Three planetary stages run inside one fixed ring, which is also the gearbox's outer wall. Distances are from its front face.
- Teeth: 46, module 0.5, 20°, for planets of 17 teeth (shift 0.1) orbiting at 7.2 mm and of 14 teeth (shift 0.19) at 7.9 mm. Planets run between 3.1 and 20.1 mm.
- A carrier disc of 21.8 mm diameter turns inside the front end.
- End parts are 36 mm in diameter, with faces 22 mm apart. Each has a spigot 24.57 mm in diameter and 1.3 mm high; a washer 24.3 × 0.46 mm lies ahead of the rear one.
- Four M3 screws pass through on a 29.5 mm circle, at 0, 90, 180 and 270°. A 2 × 6 mm dowel stands half in each end, on that circle at −20°.
- Each output planet pushes with 186 N at the peak. Yearly need: 20,000.

The wall has to hold both teeth and screws inside 36 mm, so I use 42CrMo4. It is turned from tube, drilled, and broached straight through, which cuts the teeth of all three stages in one line.

The tooth tips lie on 22.3 mm, leaving 0.25 mm round the carrier disc. The roots reach 24.25 mm. Each end has a recess 24.6 mm in diameter and 2 mm deep: it centres the spigot within 0.03 mm and leaves 0.7 mm at the rear for the washer. It also gives the broached teeth clean ends, with a 0.3 mm lead-in for the planets.

The screw holes are 3.3 mm, so 0.97 mm of steel remains between a hole and the tooth roots, 0.8 mm beside the end recesses, and 1.6 mm outside the hole. The dowel holes are 2 mm for a press fit and 3.4 mm deep, a little more than half the dowel.

The model, in CadQuery:

```python
"""Ring housing."""

from math import acos, cos, degrees, pi, radians, sin, tan
import cadquery as cq

BODY_D = 36
LEAD_IN = 0.3
M3_CLEAR = 3.3
DRILL_POINT = 0.3  # length of a drill's point, in diameters
TIE_PCD, TIES = 29.5, 4
SPIGOT_D = 24.6
DOWEL_D = 2
DOWEL_ANGLE = -20
DOWEL_HOLE_L = 3.4
MODULE, PRESSURE_ANGLE = 0.5, 20
THINNING = 0.04  # off each tooth: 0.08 of backlash in a mesh
RING = (46, 0)
RING_L, RING_TIP_D, RING_RECESS = 22, 22.3, 2


def polar(r, angle):
    return r * cos(radians(angle)), r * sin(radians(angle))


def tip_radius(gear):
    return MODULE * (gear[0] / 2 + gear[1] + 1)


def ring_outline():
    """The room inside the ring's teeth."""
    teeth, shift = RING
    root_r, tip_r = RING_TIP_D / 2, tip_radius(RING) + MODULE / 4
    alpha, pitch = radians(PRESSURE_ANGLE), 360 / teeth
    base_r = MODULE * teeth / 2 * cos(alpha)

    def half_tooth(r):
        roll = acos(base_r / r)
        return degrees((pi / 2 + 2 * shift * tan(alpha) + THINNING / MODULE) / teeth + tan(alpha) - alpha - tan(roll) + roll)

    radii = [root_r + (tip_r - root_r) * (k / 4) ** 1.5 for k in range(5)]
    outline = cq.Workplane("XY").moveTo(*polar(root_r, -half_tooth(root_r)))
    for middle in (k * pitch for k in range(teeth)):
        rising, falling = ([polar(r, middle + side * half_tooth(r)) for r in radii] for side in (-1, 1))
        outline = (
            outline.spline(rising[1:], includeCurrent=True)
            .threePointArc(polar(tip_r, middle), falling[-1])
            .spline(falling[-2::-1], includeCurrent=True)
            .threePointArc(polar(root_r, middle + pitch / 2), polar(root_r, middle + pitch - half_tooth(root_r)))
        )
    return outline.close()


def lead_in(r, z, inward):
    """The ring that a chamfer takes off the edge of a bore of radius r on the face z. inward: the way into the piece along z."""
    start, past = r + LEAD_IN, r - LEAD_IN
    return (
        cq.Workplane("XZ")
        .polyline([(start, z), (past, z + 2 * inward * LEAD_IN), (past, z)])
        .close()
        .revolve(360, (0, 0, 0), (0, 1, 0))
    )


def drilled(d, depth):
    """A blind hole along +z with the drill's point."""
    return (
        cq.Workplane("XZ")
        .polyline([(0, 0), (d / 2, 0), (d / 2, depth), (0, depth + DRILL_POINT * d)])
        .close()
        .revolve(360, (0, 0, 0), (0, 1, 0))
    )


DOWEL_AT = polar(TIE_PCD / 2, DOWEL_ANGLE)

body = (
    cq.Workplane("XY")
    .circle(BODY_D / 2)
    .extrude(RING_L)
    .faces(">Z")
    .workplane()
    .hole(SPIGOT_D, RING_RECESS)
    .faces("<Z")
    .workplane()
    .hole(SPIGOT_D, RING_RECESS)
    .faces("<Z or >Z")
    .edges()
    .chamfer(LEAD_IN)
)

ties = cq.Workplane("XY").polarArray(TIE_PCD / 2, 0, 360, TIES).circle(M3_CLEAR / 2).extrude(RING_L)
dowel_hole = drilled(DOWEL_D, DOWEL_HOLE_L)

result = (
    body.cut(ring_outline().extrude(RING_L))
    .cut(lead_in(RING_TIP_D / 2, RING_RECESS, 1))
    .cut(lead_in(RING_TIP_D / 2, RING_L - RING_RECESS, -1))
    .cut(ties)
    .cut(dowel_hole.translate((*DOWEL_AT, 0)))
    .cut(dowel_hole.rotate((0, 0, 0), (1, 0, 0), 180).translate((*DOWEL_AT, RING_L)))
)
```
